- **Job:** join four port housings and a live conductor into one rigid, sealed branch connector, and fix it to a frame.
- **Datum:** centre of the conductor bar; X along the ports, Z up.
- **Conductor:** bar 1.9 (X) x 50 (Y) x 9 (Z). Contacts 5.3 across run to -X at Y = 0 and ±20.5, and to +X at Y = 0. Each has a collar that closes its housing's core 21.4 from the datum.
- **Housings:** polycarbonate, already on the contacts. Their 18.8 flanges start at X = ±16.4. Tails 12 across reach back 13.5, cored 9, with three fins and two keys 0.4 high.
- **Fixing:** two M3 socket screws (head 5.5 x 3) or cable ties; frame at Z = -9.4.
- **Loads:** 89 N along X on any port.
- **Insulation:** 1,000 V DC outdoors, -40 to +85 °C; any seam must run at least 14 mm before it meets live metal.
- **Number:** 50,000 a year.

Any seam must run 14 mm before it meets copper, so the body is injection moulded over the finished conductor and housings. PC V0 matches the housings and can fuse with them.

The melt closes round each tail and fills its core up to the contact's collar. The path from the outside seam to metal is then 13.5 + 18.5 = 32 mm. The fins offer 47 mm² against pull, so 89 N is 1.9 MPa even without fusion.

The cross bar is 5.8 thick and tapers 1° from the parting plane. That leaves 1.87 mm over the bar's edges. Barrels 15.7 across put 1.85 round the plain tails, 1.55 under the grooves. Webs 2 mm thick tie the barrels together, and gussets of the same thickness brace the neck.

Two eyes, 23.6 apart, reach down to the frame, so screws clamp solid plastic. Their 4 mm holes widen downward for draft, and 6.2 counterbores take the heads. Everything parts in the ports' plane without slides.

The model, in build123d:

```python
"""Body."""

from math import radians, tan
from build123d import *

DRAFT = 1
CORE_DRAFT = 0.5
PITCH = 20.5
PORTS = (PITCH, 0, -PITCH)
HOUSING_D = 18.8  # PV female and PV male body
AXIS_Z = HOUSING_D / 2
FLATS = 11
FLANGE_END = 1.4
WEB = 2
EDGE = 0.3
FLANGE_DRAFT = 2  # on its back
SPIGOT_D, SPIGOT_L = 12, 13.5
FINS, FIN_H = (2, 4, 6), 0.4  # rings that take the pull; their sharp crests melt into the body and seal it
KEY_AT, KEY_L, KEY_W = 10, 5, 2  # two keys against twist, as high as the fins
CORE_D, CORE_END = 9, 7  # ends in the seat for a contact's stop collar
FUNNEL_D, FUNNEL_L = 10.2, 3  # leads the collar and the melt into the core
BLOCK_L = 12.3
NOSE_L = 22.5
SETBACK = 3.2
RECEPTACLE_L = 36.4
BORE_L = 23
BAR_T, BAR_H, BAR_R = 5.8, 15.9, 6.5
BARREL_D, BARREL_END = 15.7, 16.4
LIP_D, LIP_L = 16, 0.8
GROOVE_R, GROOVE_DEPTH, GROOVE_PITCH = 0.7, 0.3, 2.05
RIB_AT, RIB_T = 9.1, 1.6
BARREL_GROOVES = [RIB_AT + k * GROOVE_PITCH for k in range(-2, 3)]
NECK_GROOVES = [11.8 + k * GROOVE_PITCH for k in range(2)]
WEB_END = 13.6
GUSSET_Y, GUSSET_ANGLE = 22.4, 30
EYE_X, EYE_SPAN, EYE_D, EYE_HOLE, EYE_RECESS, EYE_TIE = 6.8, 23.6, 8.4, 4, 6.2, 5
EYE_TOP, EYE_SEAT = 5, 2  # above the ports' plane
EYE_FLARE = 4  # degrees by which the hole widens downward
BUS_T, BUS_W, BUS_HOLE = 1.9, 9, 3
SHANK_D = 5.3
PIP_D, PIP_L = BUS_HOLE - 0.05, 0.7  # centres a contact, which the welding jig holds square
STOP_D, STOP_L = CORE_D - 0.15, 2  # collar that seats a contact in its housing and dams the melt
HOUSING_AT = BARREL_END - BUS_T / 2  # from a contact's foot
PIN_D, PIN_TIP_R, PIN_CONE = 4, 0.8, 1.2  # PV male pin
PIN_L = 11.5  # ends 1 short of where a test finger reaches
PIN_ROOT = HOUSING_AT + RECEPTACLE_L - BORE_L
SOCKET_L = HOUSING_AT + BLOCK_L + NOSE_L - SETBACK
SOCKET_BORE, SOCKET_DEPTH, SOCKET_LEAD = 4.1, 13, 0.2
DRAIN_D, DRAIN_AT = 1.5, 12  # lets the tin bath through the bore
DRILL_POINT = 140
RECESS_D, RECESS_AT, RECESS_L = 4.52, 0.6, 10


def lean(length, angle=CORE_DRAFT):
    """How far a face at this angle moves aside over a length."""
    return length * tan(radians(angle))


def turned(*points):
    """A solid of revolution about X through (x, diameter) points, closed along the axis."""
    ends = [(x, 0) for x, d in (points[-1], points[0]) if d]
    with BuildPart() as solid:
        with BuildSketch():
            Polygon(*[(x, d / 2) for x, d in points], *ends, align=None)
        revolve(axis=Axis.X)
    return solid.part


def drafted(x0, x1, width, height, angle=DRAFT):
    """A block that narrows both ways from the parting plane."""
    with BuildPart() as block:
        with BuildSketch(), Locations(((x0 + x1) / 2, 0)):
            Rectangle(x1 - x0, width)
        extrude(amount=height / 2, both=True, taper=angle)
    return block.part


def tail():
    """A housing's flange, and the finned and keyed spigot that the body is moulded over."""
    fins = [(side * FIN_H - x, SPIGOT_D + 2 * FIN_H * (side == 0)) for x in FINS[::-1] for side in (-1, 0, 1)]
    with BuildPart() as part:
        add(turned((-SPIGOT_L, SPIGOT_D - 2 * EDGE), (EDGE - SPIGOT_L, SPIGOT_D), *fins, (-EDGE, SPIGOT_D), (0, SPIGOT_D + 2 * EDGE),
                   (lean((HOUSING_D - SPIGOT_D) / 2, FLANGE_DRAFT), HOUSING_D), (FLANGE_END, HOUSING_D)))
        with Locations((-KEY_AT, 0, 0)):
            Box(KEY_L, SPIGOT_D + 2 * FIN_H, KEY_W)
    return part.part


def well():
    """The room in a housing behind the contact's stop collar, which the body fills."""
    throat, end = FUNNEL_L - SPIGOT_L, CORE_END - STOP_L
    return turned((-SPIGOT_L, FUNNEL_D), (throat, CORE_D + 2 * lean(end - throat)), (end, CORE_D))


def barrel(grooves):
    """A barrel with blended grooves, and a lip where it meets a housing's flange."""
    r = BARREL_D / 2
    with BuildPart() as part:
        with BuildSketch() as side:
            Polygon((0, 0), (BARREL_END + EDGE, 0), (BARREL_END + EDGE, LIP_D / 2), (BARREL_END - EDGE, LIP_D / 2),
                    (BARREL_END - LIP_L, r), (0, r), align=None)
            with Locations([(x, r + GROOVE_R - GROOVE_DEPTH) for x in grooves]):
                Circle(GROOVE_R, mode=Mode.SUBTRACT)
            fillet(side.vertices().filter_by_position(Axis.X, grooves[0] - GROOVE_R, grooves[-1] + GROOVE_R), GROOVE_R)
        revolve(axis=Axis.X)
    return part.part


def plug_side(x):
    """The three places x out from the cross bar on the plugs' axes, facing outward."""
    return [Location((-x, y, 0), (0, 0, 180)) for y in PORTS]


def make_busbar():
    with BuildPart() as bar:
        with BuildSketch(Plane.YZ):
            SlotCenterToCenter(2 * PITCH, BUS_W)
            with Locations([(y, 0) for y in PORTS]):
                Circle(BUS_HOLE / 2, mode=Mode.SUBTRACT)
        extrude(amount=BUS_T / 2, both=True)
    return bar.part


def shank():
    """The outline that both contacts share: pip, foot, shank and stop collar."""
    seat = HOUSING_AT + CORE_END
    back = seat - STOP_L
    return [(-PIP_L, PIP_D), (0, PIP_D), (0, SHANK_D), (back - EDGE, SHANK_D), (back, SHANK_D + 2 * EDGE), (back, STOP_D),
            (seat, STOP_D), (seat, SHANK_D + 2 * EDGE), (seat + EDGE, SHANK_D)]


def make_pin_contact():
    with BuildPart() as pin:
        add(turned(*shank(), (PIN_ROOT - PIN_CONE, SHANK_D), (PIN_ROOT, PIN_D), (PIN_ROOT + PIN_L, PIN_D)))
        fillet(pin.edges().sort_by(Axis.X)[-1], PIN_TIP_R)
    return pin.part


def make_socket_contact():
    floor, lip = SOCKET_L - SOCKET_DEPTH, SOCKET_L - RECESS_AT
    with BuildPart() as socket:
        add(turned(*shank(), (SOCKET_L, SHANK_D)))
        # Drilled bore with its lead-in, and the recess that traps the louvre band
        add(turned((floor - lean(SOCKET_BORE / 2, 90 - DRILL_POINT / 2), 0), (floor, SOCKET_BORE),
                   (SOCKET_L - SOCKET_LEAD, SOCKET_BORE), (SOCKET_L, SOCKET_BORE + 2 * SOCKET_LEAD)), mode=Mode.SUBTRACT)
        add(turned((lip - RECESS_L, RECESS_D), (lip, RECESS_D)), mode=Mode.SUBTRACT)
        with Locations((SOCKET_L - DRAIN_AT, 0, 0)):
            Hole(DRAIN_D / 2)
    return socket.part


def conductor():
    """Busbar and contacts as welded."""
    with BuildPart() as insert:
        add(make_busbar())
        # Each pip's half of its hole, and the play round the stop collars, in which the melt freezes off, count as metal
        with Locations(Location(), *plug_side(0)):
            add(turned((0, BUS_HOLE), (BUS_T / 2, BUS_HOLE)))
            add(turned((BARREL_END + CORE_END - STOP_L, CORE_D), (BARREL_END + CORE_END, CORE_D)))
        with Locations(plug_side(BUS_T / 2)):
            add(make_socket_contact())
        with Locations((BUS_T / 2, 0, 0)):
            add(make_pin_contact())
    return insert.part


gap = PITCH - BARREL_D
with BuildPart() as body:
    # Cross bar
    with BuildSketch(Plane.YZ):
        RectangleRounded(2 * PITCH + BAR_H, BAR_H, BAR_R)
    extrude(amount=BAR_T, both=True)
    add(drafted(-BAR_T / 2, BAR_T / 2, 4 * PITCH, 2 * BAR_H), mode=Mode.INTERSECT)
    split(bisect_by=Plane.XY)
    fillet(body.edges().filter_by(Axis.X, reverse=True).filter_by_position(Axis.Z, EDGE, BAR_H), EDGE)
    mirror(about=Plane.XY)
    # Barrels and neck
    with Locations(plug_side(0)):
        add(barrel(BARREL_GROOVES))
    add(barrel(NECK_GROOVES))
    # Webs between the barrels, gussets beside the neck, and the cross ribs
    with BuildSketch():
        Rectangle(WEB_END + gap / 3, 2 * PITCH, align=(Align.MAX, Align.CENTER))
        with Locations((-WEB_END - gap / 2, 0)), GridLocations(0, PITCH, 1, 2):
            Circle(gap / 2, mode=Mode.SUBTRACT)
        Polygon((0, -GUSSET_Y), (BAR_T / 2, -GUSSET_Y), (BAR_T / 2 + lean(GUSSET_Y, GUSSET_ANGLE), 0),
                (BAR_T / 2, GUSSET_Y), (0, GUSSET_Y), align=None)
    extrude(amount=WEB / 2, both=True)
    add(drafted(-RIB_AT - RIB_T / 2, -RIB_AT + RIB_T / 2, 2 * PITCH, FLATS, CORE_DRAFT))
    # Mounting eyes, tied to the cross bar and counterbored for M3 socket screws
    eyes = [(EYE_X, way * EYE_SPAN / 2) for way in (1, -1)]
    with BuildSketch() as bosses, Locations(eyes):
        Circle(EYE_D / 2)
        Rectangle(EYE_X - BAR_T / 2 + 2 * EDGE, EYE_TIE, align=(Align.MAX, Align.CENTER))
    extrude(amount=EYE_TOP, taper=DRAFT)
    extrude(bosses.sketch, -AXIS_Z, taper=DRAFT)  # down to the mounting face, so that a screw clamps solid plastic
    with BuildSketch(Plane.XY.offset(EYE_TOP)), Locations(eyes):
        Circle(EYE_RECESS / 2)
    extrude(amount=EYE_SEAT - EYE_TOP, taper=DRAFT, mode=Mode.SUBTRACT)
    rims = body.faces().filter_by(Plane.XY).filter_by_position(Axis.Z, EYE_TOP - EDGE, EYE_TOP + EDGE)
    fillet(rims.edges().filter_by(GeomType.CIRCLE), EDGE)
    with BuildSketch(Plane.XY.offset(EYE_SEAT)), Locations(eyes):
        Circle(EYE_HOLE / 2)
    extrude(amount=-EYE_SEAT - AXIS_Z, taper=-EYE_FLARE, mode=Mode.SUBTRACT)
    # The melt closes round each housing's spigot and fills its well
    with Locations(Pos(BARREL_END, 0, 0), *plug_side(BARREL_END)):
        add(tail(), mode=Mode.SUBTRACT)
        add(well())
    add(conductor(), mode=Mode.SUBTRACT)

result = body.part
```
